A gripper finger holds a steel disc by its rim, and this piece keeps the disc's finished face from sliding off sideways without marking it. It bolts to the finger's flat side. Measured inward from the finger's outer edge, two M5 screws come through at 10 mm, 40 mm apart along the finger, and project 8.2 mm; midway between them a 4 mm dowel projects 5 mm. The finger is 21.7 mm wide at its narrowest here. The gripped rim comes to 25 mm from the same edge at mid-length, and the finished face lies up to 8 mm from the finger's side. The disc pushes with about 40 N on each piece, in coolant mist; eight are needed a year.

The finished face calls for a soft, slippery material that coolant doesn't swell much, so the pad is milled from acetal. At eight a year a mould would not pay.

A lip reaches 30 mm inward from the finger's outer edge and so overlaps the rim by up to 5 mm. Its face stands 9 mm from the finger, which leaves the disc 1 mm of play. The lip is 7 mm thick and overhangs 10 mm. Over its 60 mm length, 40 N causes less than 1 MPa. Chamfers of 1.5 mm guide the rim in.

Acetal creeps under a tight screw. The two 6.4 mm holes therefore take headed M5 heat-set inserts, and 8.2 mm seats, 1 mm deep, let the heads lie flush against the finger. The screws then clamp metal on metal. The dowel hole is 7 mm deep, more than the dowel needs.

The part in build123d (millimetres):

```python
"""Finger pad. The heads of its two inserts bear on the finger, so the screws clamp metal only.

The finger's outer edge is at x = 100 and its flat side at y = 7; z runs along the finger from the pad's mid-length."""

from math import radians, tan
from build123d import *

Y = Vector(0, 1, 0)
LEAD = 0.3  # lead-in chamfer of the dowel hole
FINGER_OUT = 100
ARM_T = 14
ARM_W = 20
TIP_FROM = 199
TIP_TO = 259
TIP_W = 30
LIP_LEAD = 1.5
TIP_SCREW_PITCH, TIP_DOWEL = 40, 4
PAD_T, PAD_LIP = 16, 7
INSERT_D = 6.4
INSERT_L = 9.5
INSERT_HEAD = (8, 1)
INSERT_PLAY = 0.2
TIP_X, TIP_Z = FINGER_OUT - ARM_W / 2, (TIP_FROM + TIP_TO) / 2


def on(point, out):
    """A place on a face, with z pointing out of it."""
    return Plane(point, z_dir=out).location


SIDES = (-1, 1)


def hole_shape(steps, lead, point):
    outline, top = [(0, 0)], 0
    for k, (d, depth) in enumerate(steps):
        outline += [(d / 2 + lead, 0), (d / 2, -lead)] if lead and not k else [(d / 2, -top)]
        outline.append((d / 2, -depth))
        top = depth
    with BuildPart() as shape:
        with BuildSketch(Plane.XZ):
            Polygon(*outline, (0, -top - point * steps[-1][0] / 2 / tan(radians(59))), align=None)
        revolve(axis=Axis.Z)
    return shape.part


def holes(places, *steps, lead=0, point=False):
    """Stepped holes (diameter, depth) in the piece being built; point leaves the drill's cone."""
    shape = hole_shape(steps, lead, point)
    with Locations(*places):
        add(shape, mode=Mode.SUBTRACT)


TIP_HOLES = [TIP_Z + s * TIP_SCREW_PITCH / 2 for s in SIDES]
INSERT_SEAT = (INSERT_HEAD[0] + INSERT_PLAY, INSERT_HEAD[1])

face, lip, slim = ARM_T / 2, FINGER_OUT - TIP_W, FINGER_OUT - ARM_W
with BuildPart() as pad:
    with BuildSketch() as section:
        Polygon((slim, face), (FINGER_OUT, face), (FINGER_OUT, face + PAD_T), (lip, face + PAD_T), (lip, face + PAD_T - PAD_LIP), (slim, face + PAD_T - PAD_LIP), align=None)
        chamfer(section.vertices().group_by(Axis.X)[0], LIP_LEAD)
    extrude(amount=(TIP_TO - TIP_FROM) / 2, both=True)
    holes([on((TIP_X, face, z - TIP_Z), -Y) for z in TIP_HOLES], INSERT_SEAT, (INSERT_D, INSERT_L + 2), point=True)
    holes([on((TIP_X, face, 0), -Y)], (TIP_DOWEL, 7), lead=LEAD, point=True)

result = pad.part
```
